A toy steers with a turret that turns endlessly under its chest. Two equal halves form its body; design that half. Datum: the swivel axis at the floor; heights in mm.

- The nylon gearbox has a 6.15 bore from 21.3 to 24, then 6.7 up to its inner floor at 27.4. A shelf at 31.2 rests on the turret with up to 3 N.
- A 2 mm upright shaft runs through from 11.3. A 2 mm axle crosses at 9.
- Two mitre gears meet there; their backs are 6.8 from the crossing.
- The wheels, 18.5 across, stand 8.5 to 13.5 either side; the axle's heads reach 14.5.
- The surrounding skirt is 38.8 across inside and starts at 8. The gearbox begins at 21.3.

A child may pull a wheel with 90 N, and the turret must stay in. It turns on little torque. 400,000 halves a year.

Low friction settles the material: greased acetal turns easily in nylon. One injection mould serves both halves, since each has a boss with a spigot on one side and a well with a nest on the other.

The drum is 36.6 mm across, from 3 to 21 mm high, with 1.2 mm walls. That leaves 1.1 mm to the skirt. Each wheel stands in an arched recess 19.6 mm wide, which closes off the gears.

A 6 mm neck rises to the shelf and carries the weight on its top. A 9 mm flange at 27.7 mm hangs over the gearbox's floor. Pulled straight down with 90 N, the two half necks have π/4 × (6² − 2.8²) = 22 mm², or 4 MPa. But a wheel stands 11 mm off the axis, so the pull also bends the neck with 90 × 11 = 990 N·mm. On π/32 × (6⁴ − 2.8⁴) / 6 = 20 mm³ that is 49 MPa, so 53 MPa in all; acetal yields at about 65 MPa. This counts the halves as one piece. Their joint lies in the middle of this bend, and if they slide on each other there, the stress more than doubles, until the drum leans on the skirt. So the neck is not yet proven: a pull of 90 N on one wheel of the first mouldings must show that the turret stays in.

The upright shaft runs close, in 2.12 mm, only in the neck's top and in a web above the mitre gear. Between them the bore is 2.8 mm, to save friction.

CAD program (CadQuery, mm):

```python
"""Carrier. Half of the turret; two of them, turned against each other, close round the shafts. Each has one boss, whose spigot nests in the other's well."""

import math
import cadquery as cq

WALL = 1.6
DRAFT = 0.6
ROOT = WALL / 4
PILOT = 1.7
PASS = 2.5
BOSS = 4.8
SPIGOT_D, SPIGOT_H, SPIGOT_PLAY, LEAD = 4.4, 1, 0.08, 0.4  # spigots that locate the halves of gearbox and turret; lead-ins
AXLE_Z = 9
WHEEL_D = 18
SHAFT = 2
RUN = 2.2
SNUG = 2.12
EAR_T = 2.6
DRUM_R, DRUM_Z, DRUM_WALL, DRUM_ROOM, DRUM_SCREW = 18.3, (3, 21), 1.2, 7, (12, 17.7)
SWIVEL_D = 6
SWIVEL_FLANGE = 9
SWIVEL_Z = (27.7, 29)
SHELF_Z = (31.2, 33)
MITRE_BACK = 6.8


def toward(point, length, angle):
    return point[0] + length * math.cos(math.radians(angle)), point[1] + length * math.sin(math.radians(angle))


def bearing(a, b):
    return math.degrees(math.atan2(b[1] - a[1], b[0] - a[0]))


FAR = 300


def upright(z, d, length):
    """A cylinder on the turret's axis, from z upward."""
    return cq.Workplane("XY", origin=(0, 0, z)).circle(d / 2).extrude(length)


def rod(at, d, length):
    """A cylinder from at, along -Y."""
    return cq.Workplane("XZ", origin=at).circle(d / 2).extrude(length)


def post(at, d, length, draft=DRAFT):
    """A drafted boss or cored hole that is d across at its start, and grows along -Y."""
    end = d / 2 + length * math.tan(math.radians(draft))
    return cq.Workplane(obj=cq.Solid.makeCone(d / 2, end, length, cq.Vector(*at), cq.Vector(0, -1, 0)))


def pilot(at, depth):
    """A cored pilot hole for a tapping screw, with its lead-in."""
    return post(at, PILOT, depth, -DRAFT).union(post(at, PILOT + 0.5, 0.4, -45))


def led_in(at, d, depth):
    """A plain hole with a lead-in at its mouth."""
    return rod(at, d, depth).union(post(at, d + 2 * LEAD, LEAD, -45))


def half_disc(z, d, thickness, height, depth):
    """Half a disc behind the joint face, with drafted flats; it is height thick at the joint."""
    slab = cq.Workplane("XZ", origin=(0, 0, z + thickness / 2)).rect(FAR, height).extrude(depth, taper=DRAFT)
    return upright(z, d, thickness).intersect(slab)


def wheel_recess(y, width, corner):
    """The room for one drive wheel: round over the axle, and open downward between straight sides."""
    return (
        cq.Workplane("XZ", origin=(0, -y, 0))
        .slot2D(2 * AXLE_Z + width, width, 90)
        .extrude(DRUM_R, taper=-DRAFT)
        .faces(">Y")
        .edges()
        .fillet(corner)
    )


low, top = DRUM_Z
flange, (screw_x, screw_z) = SWIVEL_Z[1] - SWIVEL_Z[0], DRUM_SCREW
corner = DRUM_WALL / 2
recess = wheel_recess(DRUM_ROOM + DRUM_WALL, WHEEL_D + 1.6, corner)
lining = wheel_recess(DRUM_ROOM, WHEEL_D + 1.6 + 2 * DRUM_WALL, corner + DRUM_WALL)
web_x, web_z = toward((-screw_x, screw_z), BOSS / 2 + 1.2, bearing((-screw_x, screw_z), (0, AXLE_Z)))  # between the well and the wheel's recess

half = (
    upright(top - 1, SWIVEL_D, SHELF_Z[0] - top + 1)
    .faces(">Z")
    .edges()
    .chamfer(0.6)
    .union(half_disc(low, 2 * DRUM_R, top - low, top - low, DRUM_R + 1))
    .union(half_disc(SWIVEL_Z[0], SWIVEL_FLANGE, flange, flange, SWIVEL_FLANGE))
    .cut(cq.Workplane("XY").box(FAR, FAR, FAR, centered=(True, False, True)))
    .edges(cq.selectors.NearestToPointSelector((0, -SWIVEL_D / 2, top)))
    .fillet(ROOT)  # the neck's root
)

floor = low + DRUM_WALL
cavity = (
    half_disc(low, 2 * (DRUM_R - DRUM_WALL), top - low, top - low - 2 * DRUM_WALL, DRUM_R)
    .cut(lining)
    .edges(cq.selectors.BoxSelector((-FAR, -FAR, floor - 0.3), (FAR, -1, floor + 0.3)))
    .fillet(corner)  # round the floor
    .union(upright(top - 2, SHAFT + 0.8, SWIVEL_Z[1] - top + 2))
    .cut(post((screw_x, 0, screw_z), BOSS, DRUM_R))
    .cut(post((-screw_x, 0, screw_z), BOSS + 2, DRUM_R))
    .cut(post((web_x, -DRUM_ROOM, web_z), 3, DRUM_R))
    .cut(
        cq.Workplane("ZX", origin=(0, -DRUM_ROOM - 1, AXLE_Z + MITRE_BACK + 0.8))
        .rect(1.5, 7)
        .extrude(DRUM_ROOM + 1, taper=DRAFT)
    )
)

# A spigot round the screw; it stands on the joint face, and enters the other half's nest.
spigot = (
    cq.Workplane("XZ", origin=(screw_x, 0, screw_z))
    .circle(SPIGOT_D / 2)
    .extrude(-SPIGOT_H)
    .faces(">Y")
    .edges()
    .chamfer(0.3)
)

result = (
    half.cut(cavity)
    .cut(recess)
    .union(spigot)
    .cut(led_in((0, -DRUM_ROOM, AXLE_Z), RUN, DRUM_R))
    .cut(upright(AXLE_Z, SNUG, SHELF_Z[0]))
    .cut(pilot((screw_x, SPIGOT_H, screw_z), 11))
    .cut(rod((-screw_x, 0, screw_z), SPIGOT_D + SPIGOT_PLAY, SPIGOT_H + 0.1))
    .cut(rod((-screw_x, 0, screw_z), PASS, EAR_T))
    .cut(post((-screw_x, -EAR_T, screw_z), BOSS - 0.2, DRUM_R))
)
```
